Outer body of a bench heater for sample tubes, at most 240×420 mm. Positions in mm from the bench below its middle: x right, y back, z up.

- Base plate, 202×371, from below on six M4 studs: x ±90, y −150/0/155, shoulders z 71.5. Rear panel (y 185, 174 wide, top z 78) stays accessible.
- Well collar: 156×192 brim on flat deck z 92, centre y 52; body 131×163; screw seats 100×175 apart, z 87.
- Screen panel: centre y −135, z 96, tilted 24°, 13 deep; screws 140×56 apart.
- Lid, 105 wide at its hinges: two 10×24 barrels, from x ±53 outward, axis y 179, z 102, each with a wing on two M3 screws from below: x ±62/±72, y 169.5, seats z 99.5; cable x −27; catch magnets 60×3×10 at x ±45, y −52.5, 3 below deck top.
- Pushed when open, it presses the deck's rear edge at x ±40 to 52 and pushes each hinge up and back, 400 N each.
- Spills must not reach the 230 V inside.
- 2,000 yearly, five years.

The body joins base, collar, screen and lid, and keeps spills off the mains. I mould it in flame-retardant PC-ABS: 10,000 bodies pay for the mould, and deck, hinge towers and screw bosses come in one piece. Walls are 3 mm with 1° draft, so the core draws out downward. At 210 × 380 mm the rim leaves 0.7 to 0.9 mm beside the base plate.

Each hinge barrel lies in a cradle, open upward, in the tower's inner wall, and under an arch, open downward, behind it. Together they close round the barrel without a slide in the mould. Two ribs over each barrel take the upward push, which would otherwise hang on the hinge's screws.

Curbs 3 mm high surround the openings for collar and screen. Behind a sill, the deck is sunk 2.5 mm round the cable's hole and drains over its rear edge. This pan is 76 mm wide, so the lid's stops land beside it, on the full deck.

The model, in CadQuery:

```python
"""Housing."""

from math import cos, radians, sin, tan
import cadquery as cq

WIDTH, LENGTH, FRONT_R, REAR_R = 210, 380, 30, 12
WALL, DRAFT, RIB_DRAFT, EDGE_R, INNER_R = 3, 1, 0.5, 2, 1.5
RIM_Z, DECK_Z, TOWER_Z = 6, 92, 111.5
NOSE = (-195, 67.5), (-127, 93.5), (-78, 105.5)  # side view: y, z
VALLEY_Y, VALLEY_R, TOWER_Y, TOWER_X, TOWER_R = -60, 10, 162.5, 53, 6
SILL_Y, SILL_H = 169, 4.8
CURB = 1.6, 3  # width and height; under the collar's brim and the fascia, it keeps spills from the mains parts below
PAN_W, PAN_DEPTH = 76, 2.5  # behind the sill the deck is sunk round the cable's hole, and drains over the rear edge
PORT_W, PORT_Z = 166, 76  # opening for the rear panel
PILLAR_X, PILLAR_YS, PILLAR_H = 90, (-150, 0, 155), 60
SKIN = 2.5
SCREEN_TILT = 24
SCREEN = cq.Plane((0, -134.6, 95.9), (1, 0, 0), (0, -sin(radians(SCREEN_TILT)), cos(radians(SCREEN_TILT))))  # the glass
FASCIA_PITCH = (140, 56)
RECESS = 13
RECESS_SIZE, RECESS_Y, RECESS_HOLE = (152, 74), -132, (110, 50)  # in the housing, behind the screen
WELL_Y = 52
COLLAR_Z = 98.5
MOUTH = (126, 158)
COLLAR_PITCH, SEAT, SEAT_Z = (100, 175), (146, 183), 87
SHEET = 1.5
FLOOR_Z = 10
FLOOR_TOP = FLOOR_Z + SHEET
HINGE_Y = 179
HINGE_Z = 102
RIB = 1.6
CABLE_X, CABLE_W = -27, 12
SKIRT = (182, 216)
MAGNET = 60, 3, 10
MAGNETS = [(x, WELL_Y - SKIRT[1] / 2 + 3.5) for x in (-45, 45)]
BARREL_D = 10
BARREL_L = 24
BARREL_PLAY = 0.1
WING, WING_REACH, WING_HOLES = (20, 12.4, 2.5), 9.5, (9, 19)
WING_Z, SADDLES = HINGE_Z - BARREL_D / 2, ((4.5, 4), (WING_HOLES[1], 2))  # ribs that bear on the barrel: place and thickness
HINGE_SCREWS = [(s * (TOWER_X + x), HINGE_Y - WING_REACH) for s in (-1, 1) for x in WING_HOLES]


def grid(pitch, at=(0, 0)):
    return [(at[0] + i * pitch[0] / 2, at[1] + j * pitch[1] / 2) for i in (-1, 1) for j in (-1, 1)]


def grown(size, by):
    return size[0] + 2 * by, size[1] + 2 * by


def slab(size, radius, y, z0, z1, draft, x=0):
    """A rounded box that has its size at z0 and narrows toward z1."""
    if draft < 0:  # it widens toward z1: draw it from that end
        by = abs(z1 - z0) * tan(radians(-draft))
        size, radius = grown(size, by), radius + by if radius else 0
        z0, z1, draft = z1, z0, -draft
    plan = cq.Sketch().rect(*size)
    if radius:
        plan = plan.vertices().fillet(radius).reset()
    plane = cq.Plane((x, y, z0), (1, 0, 0), (0, 0, z1 - z0))
    return cq.Workplane(plane).placeSketch(plan).extrude(abs(z1 - z0), taper=draft)


def boss(d, height):
    """A post that hangs from above: its free end is at z = 0."""
    return cq.Solid.makeCone(d / 2, d / 2 + height * tan(radians(DRAFT)), height)


def pilot(d, depth):
    """A cored hole with its mouth at z = 0."""
    return cq.Solid.makeCone(d / 2, d / 2 - depth * tan(radians(RIB_DRAFT)), depth)


def outline(half, front, rear, front_r, rear_r):
    return (
        cq.Sketch()
        .push([(0, (front + rear) / 2)])
        .rect(2 * half, rear - front)
        .reset()
        .vertices("<Y")
        .fillet(front_r)
        .reset()
        .vertices(">Y")
        .fillet(rear_r)
        .reset()
    )


def under_arc(points, drop=0):
    """All that lies below a side-view arc."""
    arc = cq.Edge.makeThreePointArc(*[cq.Vector(y, z, 0) for y, z in points])
    middle = arc.arcCenter()
    return cq.Workplane("YZ").center(middle.x, middle.y).circle(arc.radius() - drop).extrude(WIDTH, both=True)


PILLARS = [(x, y) for x in (-PILLAR_X, PILLAR_X) for y in PILLAR_YS]
PILLAR_Z = FLOOR_TOP + PILLAR_H


def screen_recess(inset=0):
    above = cq.Workplane(SCREEN).workplane(offset=-RECESS - inset).rect(2 * LENGTH, 2 * LENGTH).extrude(LENGTH)
    return slab(grown(RECESS_SIZE, inset), 5 + inset, RECESS_Y, DECK_Z / 2, TOWER_Z, -DRAFT).intersect(above)


def side_form(inset=0):
    """The side view, as wide as the housing and more."""
    side = (
        cq.Workplane("YZ")
        .moveTo(*NOSE[0])
        .threePointArc(NOSE[1], NOSE[2])
        .lineTo(VALLEY_Y, DECK_Z)
        .lineTo(TOWER_Y, DECK_Z)
        .lineTo(TOWER_Y + 1, TOWER_Z)
        .lineTo(LENGTH, TOWER_Z)
        .lineTo(LENGTH, -20)
        .lineTo(NOSE[0][0], -20)
        .close()
        .extrude(WIDTH, both=True)
        .edges(cq.selectors.NearestToPointSelector((0, VALLEY_Y, DECK_Z)))
        .fillet(VALLEY_R)
        .edges(cq.selectors.NearestToPointSelector((0, TOWER_Y + 1, TOWER_Z)))
        .fillet(TOWER_R)
    )
    if inset:
        wires = side.faces("<X").wires().vals()
        side = cq.Workplane("YZ", origin=(-WIDTH, 0, 0)).newObject(wires).toPending().offset2D(-inset).extrude(2 * WIDTH)
    return side


def housing_form(inset=0):
    """The housing as a solid, its faces moved in by inset."""
    plan = outline(WIDTH / 2 - inset, inset - LENGTH / 2, LENGTH / 2 - inset, FRONT_R - inset, REAR_R - inset)
    form = (
        cq.Workplane("XY", origin=(0, 0, RIM_Z))
        .placeSketch(plan)
        .extrude(TOWER_Z, taper=DRAFT)
        .intersect(side_form(inset))
        .cut(slab((2 * (TOWER_X + inset), 80), 0, HINGE_Y, DECK_Z - inset, TOWER_Z + 5, -DRAFT))  # between the towers
    )
    flanks = form.faces().filter(
        lambda f: 0 < f.normalAt().z < 0.1 and f.Center().y > NOSE[1][0] and f.BoundingBox().zmin < DECK_Z / 2
    )
    rim = flanks.edges().filter(lambda e: e.BoundingBox().zmin > DECK_Z - WALL - 1 and e.Center().y > NOSE[2][0])
    return (
        rim.fillet(INNER_R if inset else EDGE_R)
        .cut(slab(grown((PAN_W, 40), inset), 2 + inset, SILL_Y + 22, DECK_Z - PAN_DEPTH - inset, DECK_Z + 1, -DRAFT))
        .cut(slab(grown(SEAT, inset), 4 + inset, WELL_Y, SEAT_Z - inset, DECK_Z + 1, -DRAFT))  # for the collar
        .cut(screen_recess(inset))
    )


def rear_port():
    return slab((PORT_W, 20), 0, LENGTH / 2, RIM_Z - 1, PORT_Z, DRAFT)


def barrel_seats():
    """A cradle in each tower's inner wall, open upward, and an arch behind it, open downward: together they close round the barrel."""
    between = slab((2 * (TOWER_X + WALL + 0.2), 40), 0, HINGE_Y, WING_Z - 0.5, TOWER_Z + 5, -3)
    r = (BARREL_D + BARREL_PLAY) / 2
    seats = []
    for end in (12, -2):
        half = r + abs(end) * tan(radians(DRAFT))
        profile = cq.Sketch().circle(r).polygon([(-r, 0), (r, 0), (half, end), (-half, end), (-r, 0)]).clean()
        seats.append(
            cq.Workplane("YZ", origin=(0, HINGE_Y, HINGE_Z)).placeSketch(profile).extrude(TOWER_X + BARREL_L, both=True)
        )
    cradle, arch = seats
    return cradle.intersect(between), arch.cut(between)


inside = cq.Workplane("XY")
for x, y in PILLARS:
    place = cq.Location(cq.Vector(x, y, PILLAR_Z))
    inside = (
        inside.union(slab((10, 1.5), 0, y, PILLAR_Z + 2, DECK_Z, -RIB_DRAFT, x * (PILLAR_X + 8) / PILLAR_X))
        .union(boss(9.5, 25).moved(place))
        .cut(pilot(5, 25).moved(place))  # for a heat-set insert
    )
for x, y in HINGE_SCREWS:
    inside = inside.union(slab((6, 5), 0, y - 3, WING_Z + WING[2], TOWER_Z, -RIB_DRAFT, x)).union(
        boss(8, 12).moved(cq.Location(cq.Vector(x, y, WING_Z + WING[2])))
    )
for side in (-1, 1):
    for x, t in SADDLES:
        inside = inside.union(
            slab((t, BARREL_D + 2 * WALL), 0, HINGE_Y, HINGE_Z - 1, TOWER_Z, -RIB_DRAFT, side * (TOWER_X + x))
        )
for x, y in MAGNETS:
    inside = inside.union(slab(grown(MAGNET, RIB + 0.2), 1, y, DECK_Z - 3 * WALL, DECK_Z, -RIB_DRAFT, x)).cut(
        slab(grown(MAGNET, 0.2), 0, y, DECK_Z - 3 * WALL, DECK_Z - WALL, RIB_DRAFT, x)
    )
inside = inside.intersect(housing_form(WALL / 2))

# leads what passes the fascia's joint round the screen's recess
curb = (
    slab(grown(RECESS_SIZE, WALL), 5 + WALL, RECESS_Y, NOSE[0][1], TOWER_Z, RIB_DRAFT)
    .intersect(under_arc(NOSE, -CURB[1]))
    .cut(under_arc(NOSE, 1))
)

cable_hole, cable_y = (CABLE_W, 11), HINGE_Y + 0.5
housing = (
    housing_form()
    .union(curb)
    .cut(screen_recess())
    .union(slab(grown(cable_hole, CURB[0]), 3 + CURB[0], cable_y, DECK_Z, DECK_Z - WALL, -RIB_DRAFT, CABLE_X))
    .union(slab((2 * TOWER_X + 2, WALL), 0, SILL_Y, DECK_Z - 1, DECK_Z + SILL_H, 3))  # keeps spills from the cable's hole
    .union(slab(grown(SEAT, CURB[0]), 4 + CURB[0], WELL_Y, DECK_Z - 1, DECK_Z + CURB[1], RIB_DRAFT))
    .cut(slab(SEAT, 4, WELL_Y, SEAT_Z, COLLAR_Z, -DRAFT))
    .cut(housing_form(WALL))
    .union(inside)
    .cut(rear_port())
)
for seat in barrel_seats():
    housing = housing.cut(seat)
for x, y in HINGE_SCREWS:
    housing = housing.cut(pilot(4, 7).moved(cq.Location(cq.Vector(x, y, WING_Z + WING[2]))))  # for heat-set inserts

for size, radius, x, y in (
    (grown(MOUTH, SKIN + 0.5), 4, 0, WELL_Y),
    (cable_hole, 3, CABLE_X, cable_y),
    (RECESS_HOLE, 5, 0, RECESS_Y + 2),
):
    housing = housing.cut(slab(size, radius, y, DECK_Z / 2, 1.5 * DECK_Z, 0, x))
fascia_screws = [SCREEN.toWorldCoords((x, y, -RECESS - WALL / 2)).toTuple()[:2] for x, y in grid(FASCIA_PITCH)]
screw_holes = (
    cq.Workplane("XY", origin=(0, 0, DECK_Z / 2))
    .pushPoints(grid(COLLAR_PITCH, (0, WELL_Y)))
    .circle(1.7)
    .extrude(DECK_Z)
    .pushPoints(fascia_screws)
    .slot2D(5, 3.2, 90)
    .extrude(DECK_Z)
)
housing = housing.cut(screw_holes)

result = housing
```
